Two hydraulic cylinders tilt a forklift's mast. Each one's rod eye, 25 mm wide, hangs on a pin between two of these lugs, with 31 mm between the lugs. Four per truck makes 600 a year.

The pin's axis is the datum. A horizontal steel brace, part of the mast, has its underside 40 mm above the axis and covers both lugs. The mast rail's rear face stands 40 mm ahead of the axis, but only the inner lug of each pair meets it; the outer one has the brace alone. The pin is 20 mm across. Its flange, 56 mm in diameter, lies against the outer lug and is held by two M6 screws, 20 mm ahead of and behind the axis. One cylinder pulls aft with up to 14 kN and can push forward with 23 kN, shared by its two lugs.

One shape can serve all four places if it is strong enough hanging from the brace alone. It is a laser-cut plate of 15 mm S355, 72 mm long and 75 high, welded along its top edge and, where the rail is there, along its front.

In the outer lug, 11.5 kN acts 40 mm under the weld: 460 N m on 15 x 72²/6 = 12,960 mm³ gives 35 MPa. The pin presses on its hole with 11,500 / (20 x 15) = 38 MPa.

The pin's flange sets the outline: it needs 28 mm all round, and the plate reaches 32 mm behind the axis and 35 below. The free lower corner is rounded at 20 mm. The 20 mm hole is reamed in line with its mate after welding, because two plates welded separately would not let a close pin through.

The part in FreeCAD (millimetres):

```python
"""Tilt lug. The pin's axis runs along y through x = -185, z = 960; +x is ahead, z is up, and the plate's mid-thickness lies on y = 0."""

import FreeCAD as App
import Part
from FreeCAD import Vector

LEFT = Vector(0, 1, 0)
FORE = Vector(1, 0, 0)
THIN_PLATE = 15
MAST_X = -85
CHANNEL_D = 120
MAST_REAR = MAST_X - CHANNEL_D / 2
BRACE_Z = 1000
BRACE_X = (-222, -170)
TILT_Z = 960
TILT_FRONT = -185
TILT_PIN_D = 20
TILT_PIN_PCD = 40


def holes(places, d, depth):
    """Plain holes down from each place."""
    return [Part.makeCylinder(d / 2, depth, p, -LEFT) for p in places]


rear = BRACE_X[0] + 5
bottom = TILT_Z - 35
part = Part.makeBox(MAST_REAR - rear, THIN_PLATE, BRACE_Z - bottom, Vector(rear, -THIN_PLATE / 2, bottom))
corner = Vector(rear, 0, bottom)
part = part.makeFillet(20, [e for e in part.Edges if e.CenterOfMass.distanceToPoint(corner) < 0.01])

face = Vector(TILT_FRONT, THIN_PLATE / 2, TILT_Z)
ring = [face + FORE * (TILT_PIN_PCD / 2), face - FORE * (TILT_PIN_PCD / 2)]
part = part.cut(holes([face], TILT_PIN_D, THIN_PLATE) + holes(ring, 6, THIN_PLATE))

result = part
Part.show(result)
```
